The cylinder that tilts the head of our glazing robot swings on two trunnions. Each needs a plate that can be taken off, so that the cylinder can be fitted and changed. 120 a year.

Datum is the head's tilt pivot. The trunnion axis lies 675 behind and 312 above it. The journal is 40 in diameter and runs in a flanged dry bush, 44 outside and 14 long under its flange.

The plate lies flat against the inside of a fixed cheek, 15 thick. The cheek offers a 30 mm hole at 626 behind and 226 above for a pin, and an M16 thread at 510 behind and 215 above.

The cylinder pulls and pushes with up to 78.5 kN, shared by the two plates, along a line between 6° below and 13° above the boom. It works in rain and site dust.

Each plate takes 39 kN. Its line of action passes well above both fixings, so the plate also wants to turn. About the pin the arm is up to 95 mm, a moment of 3.7 kN·m. The screw, 116 mm away, answers with about 32 kN, which an M16 bears in shear, while the 30 mm pin takes the main pull.

I use 15 mm S355, laser-cut and then bored for the bush. That thickness seats the bush's full 14 mm. The journal pressure is 39,250 / (40 × 14) = 70 MPa, which suits a steel-backed dry bush.

Round the bush the plate has a radius of 40 mm, so 18 mm of metal: 39,250 / (2 × 18 × 15) = 73 MPa. From there it drops to the pin and runs forward to the screw in one flat L, with rounded inner corners. The screw hole has clearance at 16.5 mm, so the pin alone locates the plate. It is small enough to tumble, then zinc-plated. The same piece fits both sides.

The model, in FreeCAD:

```python
"""Trunnion plate."""

import math
import FreeCAD as App
import Part
from FreeCAD import Vector

CHEEK_T = 15
TRUNNION = (-675, 312)
CHEEK_TAIL = (-626, 226)
HORN_SCREW = (-510, 215)
DRY_WALL = 2
TRUNNION_SEAT = 40 + 2 * DRY_WALL
ARC = "arc"


def polar(radius, angle, about=(0, 0)):
    return about[0] + radius * math.cos(math.radians(angle)), about[1] + radius * math.sin(math.radians(angle))


def contour(*corners):
    """A face through corners (u, v). (u, v, radius) rounds the corner; (u, v, ARC) bows a side through that point."""
    points, runs, edges = [Vector(c[0], c[1], 0) for c in corners], [], []
    for k, (corner, p) in enumerate(zip(corners, points)):
        if len(corner) == 3 and corner[2] != ARC:
            a, b = (points[k - 1] - p).normalize(), (points[(k + 1) % len(points)] - p).normalize()
            half, r = a.getAngle(b) / 2, corner[2]
            runs.append([p + a * (r / math.tan(half)), p + (a + b).normalize() * (r / math.sin(half) - r), p + b * (r / math.tan(half))])
        else:
            runs.append([p])
    for k, run in enumerate(runs):
        after = (k + 1) % len(runs)
        if len(run) == 3:
            edges.append(Part.Arc(*run).toShape())
        if ARC in corners[k]:
            edges.append(Part.Arc(runs[k - 1][-1], run[0], runs[after][0]).toShape())
        elif ARC not in corners[after] and (run[-1] - runs[after][0]).Length > 1e-6:
            edges.append(Part.LineSegment(run[-1], runs[after][0]).toShape())
    return Part.Face(Part.Wire(edges))


def side_plane(thickness):
    """For a plate that is drawn in x and z, and lies evenly about y = 0."""
    return App.Placement(Vector(0, thickness / 2, 0), App.Rotation(Vector(1, 0, 0), 90))


def holes(d, *points):
    return [Part.makeCylinder(d / 2, CHEEK_T + 2, Vector(u, v, -1)) for u, v in points]


profile = contour(polar(40, 45, TRUNNION), (*polar(40, 130, TRUNNION), ARC), polar(40, 210, TRUNNION), (-648, 190, 34), (-480, 180, 25), (-480, 250, 25), (-570, 256, 40))
part = profile.extrude(Vector(0, 0, CHEEK_T))
part = part.cut(holes(TRUNNION_SEAT, TRUNNION) + holes(30, CHEEK_TAIL) + holes(16.5, HORN_SCREW))

result = part.transformed(side_plane(CHEEK_T).toMatrix())
Part.show(result)
```
